A valve and its electric actuator follow different standards. This part joins them and makes room for the shaft coupling between. Heights start at the valve's top face.

- Valve: OST type A, four M12 threads on 104 mm, a 70 mm recess 4 deep, flange 133 mm across.
- Actuator: ISO 5211 F10, four M10 threads on 102 mm, a 70 mm recess 3.5 deep. Both hole patterns lie at the same angle.
- Coupling: 40 mm in diameter, turning, with its shoulder at height 85.5. The actuator's shaft starts 4 mm above the actuator's base and must stay 1.5 mm clear of that shoulder.
- Carry the actuator and its reaction torque: 50 N m, about 100 N m when stalled.
- Either unit must be replaceable without harming the other.
- Outdoors and in pits that flood.
- 2,000 sets a year.

The coupling sets the height: 85.5 + 1.5 − 4 = 83 mm between the two faces.

The bolt circles differ by only 2 mm, so the fasteners stand directly above each other and must be reached from the gap between. I use a spool: two flanges on a narrow tube. The flanges are 16 and 15 mm thick, which leaves 52 mm. An M10 × 35 bolt, 41.4 mm long with its head, goes in from below while the adapter is off the valve. Studs and nuts hold the foot. The tube is 60 mm outside, so a stud's centre is 22 mm from it and a spanner fits.

The 42 mm bore clears the coupling by 1 mm. At 100 N m the tube's shear stress is only about 3 MPa, and nothing is welded to it. Ductile iron, sand cast and painted, is therefore enough.

Spigots of 69.9 mm, 3 mm high, centre both units without touching the recess floors. The holes, 14 and 11 mm, leave the centring to them.

The part in build123d (millimetres):

```python
"""Adapter."""

from math import cos, radians, sin
from build123d import *

BOLT_HOLE = 14
DRIVE_PCD = 104
SPIGOT_D = 70
SPIGOT_H = 3
ADAPTER_H, FOOT_D, FOOT_T, TOP_D, TOP_T, TUBE_D, TUBE_BORE, F10_PCD = 83, 131, 16, 126, 15, 60, 42, 102
CUT = Mode.SUBTRACT
DOWN = (Align.CENTER, Align.CENTER, Align.MAX)


def polar(r, angle):
    return r * cos(radians(angle)), r * sin(radians(angle))


def bolt_circle(d, n=4, first=45):
    return [polar(d / 2, first + 360 * k / n) for k in range(n)]


def level(z, way=1):
    return Plane((0, 0, z), (1, 0, 0), (0, 0, way))


def spin(profile, plane=Plane.XY, mode=Mode.ADD):
    """Revolves (radius, height) corners about the plane's normal; a third number rounds that corner."""
    with BuildSketch(Plane(plane.location * Plane.XZ.location)) as section:
        Polygon(*[p[:2] for p in profile], align=None)
        for r, z, radius in (p for p in profile if len(p) == 3):
            fillet(section.vertices().sort_by_distance((r, z, 0))[0], radius)
    revolve(section.sketch, Axis(plane.origin, plane.z_dir), mode=mode)


def turned(outside, inside=None):
    """A round piece from its outside and its bore, both listed upward."""
    with BuildPart() as piece:
        spin(outside + (inside or [(0, outside[0][1]), (0, outside[-1][1])])[::-1])
    return piece.part


def holes(plane, places, d, depth):
    with Locations(plane), Locations(*places):
        Cylinder(d / 2, depth, align=DOWN, mode=CUT)


ADAPTER_OUT = [(SPIGOT_D / 2 - 0.6, -SPIGOT_H), (SPIGOT_D / 2 - 0.05, 0.5 - SPIGOT_H), (SPIGOT_D / 2 - 0.05, 0), (FOOT_D / 2 - 1, 0), (FOOT_D / 2, 1),
               (FOOT_D / 2, FOOT_T, 1), (TUBE_D / 2, FOOT_T, 5), (TUBE_D / 2, ADAPTER_H - TOP_T, 5), (TOP_D / 2, ADAPTER_H - TOP_T, 1),
               (TOP_D / 2, ADAPTER_H - 1), (TOP_D / 2 - 1, ADAPTER_H), (SPIGOT_D / 2 - 0.05, ADAPTER_H),
               (SPIGOT_D / 2 - 0.05, ADAPTER_H + SPIGOT_H - 0.5), (SPIGOT_D / 2 - 0.6, ADAPTER_H + SPIGOT_H)]

with BuildPart() as adapter:
    add(turned(ADAPTER_OUT))
    Hole(TUBE_BORE / 2)
    holes(level(FOOT_T), bolt_circle(DRIVE_PCD), BOLT_HOLE, FOOT_T)
    holes(level(ADAPTER_H), bolt_circle(F10_PCD), 11, TOP_T)

result = adapter.part
```
